Datum: pivot axis, +x toward the coil, z above the drive's underside. All in mm.

- Carries four heads and a flat coil, and swings 28° in a disk drive.
- Pivot cartridge: 7.96 diameter, z 10 to 22.4, with a 9.4 flange on top.
- Two disks, 70 × 1.27, undersides at z 15.2 and 18.97. Their centre is 41.7 from the pivot, at 204° to 232° as the arm swings.
- Heads: 2.2 holes at x −20.8. Each needs 0.58 between arm and disk.
- Coil: 2.4 thick, centred at z 16.5, within x 10 to 30.7 and y ±14.
- Rubber stops, 4.5 diameter, centred at contact on (27.1, −18.4) and (23.8, 17.1).
- Balance weight: under the lowest arm.
- Steel latch pin, 2.5 × 3, at (30.6, −15).
- Flex carrier, 7 high from z 14, on the +y flank at 15° to x.
- Torque 0.12 N m; low inertia matters.
- 2,000,000 a year.

Arms, pivot body and coil fork have to stay square to each other, so they are one piece. At two million a year that is an A380 die casting, parted in the coil's plane with 2° of draft. It is cast solid, then faced, bored and slit in one set-up, which keeps the arms square to the bore. The skirt under the body starts 10.7 across, so it reaches 5.35 from the pivot. Draft has brought the body's coil-side face in to 5.39 there, and a skirt 11 across would stand out 0.11 beyond it, an undercut in the lower die half.

The disks leave 2.5 between them. Two heads take 0.58 each, so the arms are 1.34 thick. The slits' floors lie 6 from the pivot. The disk rim comes to 6.7, and 2 of metal remains round the 8 bore.

The arms taper toward the tips and have a window through them, which takes mass from where it costs most inertia. The fork is 2 thick, thinner than the coil, so it needs no extra air gap. Its prongs end 26 and 22 along the flanks; the longer one reaches the latch pin. That pin's hole is cored in a 4.8 boss, so no drill loads the slender prong.

The part in CadQuery (millimetres):

```python
"""Arm block."""

from math import cos, radians, sin, tan
import cadquery as cq

DRAFT = 2.5
DISK_T = 1.27
RING_H = 2.5
FLANGE_Z = 15.2
DISK_Z = [FLANGE_Z + i * (DISK_T + RING_H) for i in range(2)]
PLATE_T, BEAM_T, DIMPLE_H, FLEXURE_T, SLIDER_T, FLYING = 0.2, 0.05, 0.04, 0.04, 0.23, 0.02
SLIDER_DROP = PLATE_T + BEAM_T + DIMPLE_H + FLEXURE_T
ARM_T = RING_H - 2 * (SLIDER_DROP + SLIDER_T + FLYING)
ARM_DRAFT = 2
PIVOT_D = 8
SWAGE_X = -20.8
SWAGE_D = 2.2
SKIRT_D = 10.7  # stays within the body's drafted coil-side face, so that the lower die half draws
SKIRT_Z = 9.4
ARM_Z = [DISK_Z[0] - RING_H / 2 + i * (DISK_T + RING_H) for i in range(3)]
ARM_LOW, ARM_TOP = ARM_Z[0] - ARM_T / 2, ARM_Z[2] + ARM_T / 2
BODY_TOP, TIP_TOP, TIP_X = ARM_TOP + 0.25, ARM_TOP - 0.2, -17.4
ROOT_R, ROOT_ANGLES = 6, (204, 232)  # the gaps' floors face the spindle at the two ends of the swing
HIP, FLANK, FORK_FLANK = (5.5, 7.7), 15, 21
ARM_HOLES, ARM_HOLE_D, ARM_HOLE_DEEP = [(-5.2, 2.2), (3.7, 5.3)], 1.55, 3
FORK_T = 2
PRONG_L = (26, 22)
PRONG_W = 2.6
TAG_L = 3
TAG_HOLE = 2.6
TAG_BOSS = 4.8
TAG_INSET = 2.2
COIL_Z = 16.5
COIL = [(10, -7, 4.5), (28.3, -14, 4.5), (30.7, -5, 15), (30.7, 5, 15), (28.3, 14, 4.5), (10, 7, 4.5)]
HOOK_START = -9.5
HOOK_LEGS = (10.2, 3.5)
FLEX_Z = (14, 21)


def polar(r, angle, about=(0, 0)):
    return about[0] + r * cos(radians(angle)), about[1] + r * sin(radians(angle))


def on_prong(along, inward, side=1):
    """A point of the coil fork, measured from the hip along a prong's outer flank."""
    x, y = polar(inward, FORK_FLANK - 90, polar(along, FORK_FLANK, HIP))
    return x, side * y


def mirrored(half):
    return [(x, -y, *r) for x, y, *r in half] + half[::-1]


def outline(corners, z, radius=0):
    """A polygon with round corners; a third number is that corner's own radius."""
    path = cq.Workplane("XY", origin=(0, 0, z))
    for i, (x, y, *own) in enumerate(corners):
        r = own[0] if own else radius
        corner = cq.Vector(x, y)
        back = (cq.Vector(*corners[i - 1][:2]) - corner).normalized()
        ahead = (cq.Vector(*corners[(i + 1) % len(corners)][:2]) - corner).normalized()
        half = back.getAngle(ahead) / 2
        start = corner + back * (r / tan(half))
        middle = corner + (back + ahead).normalized() * (r / sin(half) - r)
        end = corner + ahead * (r / tan(half))
        path = path.lineTo(start.x, start.y) if i else path.moveTo(start.x, start.y)
        if r:
            path = path.threePointArc((middle.x, middle.y), (end.x, end.y))
    return path.close()


def disc(d, z, points=((0, 0),)):
    return cq.Workplane("XY", origin=(0, 0, z)).pushPoints(list(points)).circle(d / 2)


def pad(length, width, radius, z, at=(0, 0)):
    corners = [(at[0] + i * length / 2, at[1] + j * width / 2) for i, j in ((-1, -1), (1, -1), (1, 1), (-1, 1))]
    return outline(corners, z, radius)


TAG = on_prong(PRONG_L[0], TAG_INSET, -1)


def cast_arm():
    """The arm block before its gaps are slit; it parts in the coil's plane."""
    comb = mirrored([(SWAGE_X - 2.6, 2.5, 1.9), (TIP_X, 2.5, 5), (-4.5, 5.1, 5), (*HIP, 0.6)])
    prongs = [[(HIP[0] - 3, s * (HIP[1] - 1.5), 0.5), (HIP[0], s * HIP[1], 0.5), (*on_prong(length, 0, s), 1), (*on_prong(length, PRONG_W, s), 1),
               (*on_prong(length - 6, PRONG_W + 2, s), 0.5)] for s, length in zip((-1, 1), PRONG_L)]
    window = mirrored([(-15.5, 1.1, 1), (-7.6, 2, 1.6)])
    arm = disc(SKIRT_D, ARM_LOW).extrude(SKIRT_Z - ARM_LOW, taper=ARM_DRAFT)
    for s, face, end in ((1, BODY_TOP, BODY_TOP), (-1, ARM_LOW, SKIRT_Z)):
        arm = (
            arm.union(outline(comb, COIL_Z).extrude(face - COIL_Z, taper=ARM_DRAFT))
            .union(pad(2, 4, 0.6, COIL_Z, (-6.5, 4)).extrude(face - COIL_Z, taper=ARM_DRAFT))
            .union(outline(prongs[0] + prongs[1][::-1], COIL_Z).extrude(s * FORK_T / 2, taper=ARM_DRAFT))
            .union(disc(TAG_BOSS, COIL_Z, [TAG]).extrude(s * TAG_L / 2, taper=ARM_DRAFT))  # the tag is bonded flush with both faces
            .cut(outline(window, COIL_Z).extrude(end - COIL_Z, taper=-ARM_DRAFT))
            .cut(outline(COIL, COIL_Z).offset2D(0.05).extrude(end - COIL_Z, taper=-ARM_DRAFT))
            .cut(disc(TAG_HOLE, COIL_Z, [TAG]).extrude(s * TAG_L / 2, taper=-DRAFT))  # cored from both halves: the prong would not bear a drill
        )
    arm = arm.cut(disc(PIVOT_D, SKIRT_Z).extrude(BODY_TOP - SKIRT_Z))
    return arm.cut(disc(PIVOT_D + 0.4, SKIRT_Z).extrude(0.8, taper=30))  # the boring tool runs out here


arm = cast_arm()
first, last = ROOT_ANGLES
root = [polar(30, first - 90, polar(ROOT_R, first)), (*polar(ROOT_R / cos(radians(last - first) / 2), (first + last) / 2), ROOT_R),
        polar(30, last + 90, polar(ROOT_R, last)), polar(90, (first + last) / 2)]
for z in ARM_Z:  # gaps for the disks, and the step above the top arm
    arm = arm.cut(outline(root, z + ARM_T / 2).extrude(DISK_T + RING_H - ARM_T))
arm = arm.cut(pad(10, 10, 1, TIP_TOP, (TIP_X - 5, 0)).extrude(BODY_TOP - TIP_TOP))
hook_seat = (
    pad(HOOK_LEGS[0] + 3, 3, 1.49, FLEX_Z[0], (HOOK_START + HOOK_LEGS[0] / 2, 1.5))
    .extrude(BODY_TOP - FLEX_Z[0])
    .rotate((0, 0, 0), (0, 0, 1), FLANK)
    .translate((*polar(-0.25, FLANK + 90, HIP), 0))
)
arm = arm.cut(hook_seat)  # seat of the flex hook
arm = arm.cut(disc(SWAGE_D, BODY_TOP, [(SWAGE_X, 0)]).extrude(ARM_LOW - BODY_TOP))
arm = arm.cut(disc(ARM_HOLE_D, BODY_TOP, ARM_HOLES).extrude(-ARM_HOLE_DEEP))

result = arm
```
